- Carries a drone's two batteries on top of its hub and keeps them from sliding fore and aft.
- Datum: hub centre, x forward.
- Below: eight M4 screws on a 72 mm radius, at 22.5 degrees and every 45 degrees on, over 2 mm spacers.
- Packs: each 239.6 x 74 mm and 3.42 kg, side by side, centred at x = -11, on a 4 mm foam pad. They go in lengthwise by hand, with 3.3 mm of headroom, and are held down by two 20 mm straps at x = ±47.
- M3 screws from below at (±18, ±78.5) for posts and (±19, ±89.5) for battery sockets. Two radios, up to 48 x 12 mm, stand at (-50, ±89.5).
- Openings: a hatch 72 mm across over the board's terminals, and 21 x 20 mm for leads at y = ±84.5.
- Room: an oval of 280 x 218 mm centred at x = -11.
- 3 g in any direction. 20 a year.

The straps hold the packs down; the tray must stop them lengthwise without getting in the way of a hand. One sheet does it: a 1.52 mm floor with a lip bent up at each end. The lips stand 240.6 mm apart, 0.5 mm clear of the packs at each end, and rise only 2.8 mm above their underside, so within its headroom a pack is lifted over one and drops in.

At 3 g both packs push on a lip with 2 x 3.42 x 3 x 9.81 = 201 N. About 6.2 mm above the floor's mid-plane, on a lip 112 mm wide, that bends it to 1,250 / 43 = 29 MPa.

The sheet is 5052-H32, because it takes the 1.6 mm inside radius without cracking; 7075-T6 would not. Laser cutting makes all holes, strap slots and windows in the flat blank, and two straight bends finish it. Besides the hatch and the lead openings, a window toward each end saves weight. The floor widens to 98 mm each side where sockets and radios stand.

The model, in CadQuery:

```python
"""Battery tray."""

from math import cos, pi, radians, sin
import cadquery as cq

SIDES = (1, -1)
M3_CLEAR, M4_CLEAR = 3.4, 4.5
ARM_Z = 326
ARM_ANGLES = [45 * k - 22.5 for k in range(8)]
HUB_UP = 16
PLATE_T = 2.5
UPPER_Z = ARM_Z + HUB_UP
UPPER_TOP = UPPER_Z + PLATE_T
HATCH_AF = 72
MAIN_Y, MAIN_WINDOW = 84.5, (21, 20, 5)  # all leads between hub and dome
PIVOT_R = 72
DOME_X = -11
SPACER_H = 2
TRAY_T = 1.52
PAD_T = 4
TRAY_Z = UPPER_TOP + SPACER_H
TRAY_FACE = TRAY_Z + TRAY_T
PACK_Z = TRAY_FACE + PAD_T
CELL_PITCH = 21.7
CELL_ROWS = (11, 10, 10, 9, 8)
HOLDER_R = 11.3
PACK_W = 74
PACK_L = (CELL_ROWS[0] - 1) * CELL_PITCH + 2 * HOLDER_R
LIP_X, LIP_W, LIP_CATCH, LIP_R = PACK_L / 2 + 0.5, 112, 2.8, 1.6  # the tray's end stops: a pack is lifted over one and drops in between them
STRAP_X = 47
STRAP_W = 20
DECK_POST = (18, 78.5)
SOCKET_Y = 89.5
SOCKET_SCREW_X = 19


def polar(r, angle, origin=(0, 0)):
    return (origin[0] + r * cos(radians(angle)), origin[1] + r * sin(radians(angle)))


def four(x, y):
    return [(sx * x, sy * y) for sx in SIDES for sy in SIDES]


def outline(corners):
    """A face through corners (x, y, radius)."""
    points = [c[:2] for c in corners]
    face = cq.Sketch().polygon(points + points[:1])
    for x, y, r in corners:
        if r:
            face = face.reset().vertices(cq.selectors.NearestToPointSelector((x, y, 0))).fillet(r)
    return face.reset()


def both_sides(half):
    """Corners above the x axis, followed by their mirror images."""
    return half + [(x, -y, r) for x, y, r in reversed(half)]


PIVOTS = [polar(PIVOT_R, a) for a in ARM_ANGLES]


def octagon(across):
    return outline([(*polar(across / 2 / cos(pi / 8), a), 8) for a in ARM_ANGLES])


DECK_HOLES = four(*DECK_POST)
TRAY_HOLES = DECK_HOLES + four(SOCKET_SCREW_X, SOCKET_Y)
LIP_H = PACK_Z + LIP_CATCH - TRAY_Z


def rounded_windows(places, length, width, r):
    return cq.Workplane("XY").pushPoints(places).rect(length, width).extrude(TRAY_T).edges("|Z").fillet(r)


def bay_windows():
    """Through tray and pad: the hatch over the power board's terminals, and a window toward each end."""
    windows = cq.Workplane("XY").placeSketch(octagon(HATCH_AF)).extrude(TRAY_T)
    for start, end in ((DOME_X - LIP_X + 14, -82), (78, DOME_X + LIP_X - 14)):
        windows = windows.union(rounded_windows([((start + end) / 2, 0)], end - start, 84, 6))
    return windows


def battery_tray_plan(reach=LIP_X - LIP_R):
    """The floor, as far as the bends of its lips, or to the ends of the flat blank."""
    shoulder, side, lip = LIP_X - 8, PACK_W, LIP_W / 2
    half = [(DOME_X + reach, lip, 0), (DOME_X + shoulder, lip, 2), (DOME_X + shoulder - 6, side - 2, 4), (70, side + 2, 6), (60, side + 7, 4), (36, side + 7, 4), (26, 98, 4), (-77, 98, 6),
            (-92, side, 6), (DOME_X - shoulder + 6, side - 2, 4), (DOME_X - shoulder, lip, 2), (DOME_X - reach, lip, 0)]
    return outline(both_sides(half))


bend, outer = LIP_X - LIP_R, LIP_X + TRAY_T

tray = (
    cq.Workplane("XY")
    .placeSketch(battery_tray_plan())
    .extrude(TRAY_T)
    .cut(bay_windows())
    .cut(rounded_windows([(0, MAIN_Y), (0, -MAIN_Y)], *MAIN_WINDOW))
    .pushPoints(four(STRAP_X, PACK_W + 1))
    .slot2D(STRAP_W + 4, 3.4)
    .cutThruAll()
)
for places, d in ((PIVOTS, M4_CLEAR), (TRAY_HOLES, M3_CLEAR)):
    tray = tray.pushPoints(places).circle(d / 2).cutThruAll()

lip = (
    cq.Workplane("XZ", origin=(DOME_X, 0, 0))
    .moveTo(bend - 1, 0)
    .lineTo(bend, 0)
    .tangentArcPoint((outer, LIP_R + TRAY_T), relative=False)
    .lineTo(outer, LIP_H)
    .lineTo(LIP_X, LIP_H)
    .lineTo(LIP_X, TRAY_T + LIP_R)
    .tangentArcPoint((bend, TRAY_T), relative=False)
    .lineTo(bend - 1, TRAY_T)
    .close()
    .extrude(LIP_W / 2, both=True)
)

result = tray.union(lip).union(lip.rotate((DOME_X, 0, 0), (DOME_X, 0, 1), 180))
```
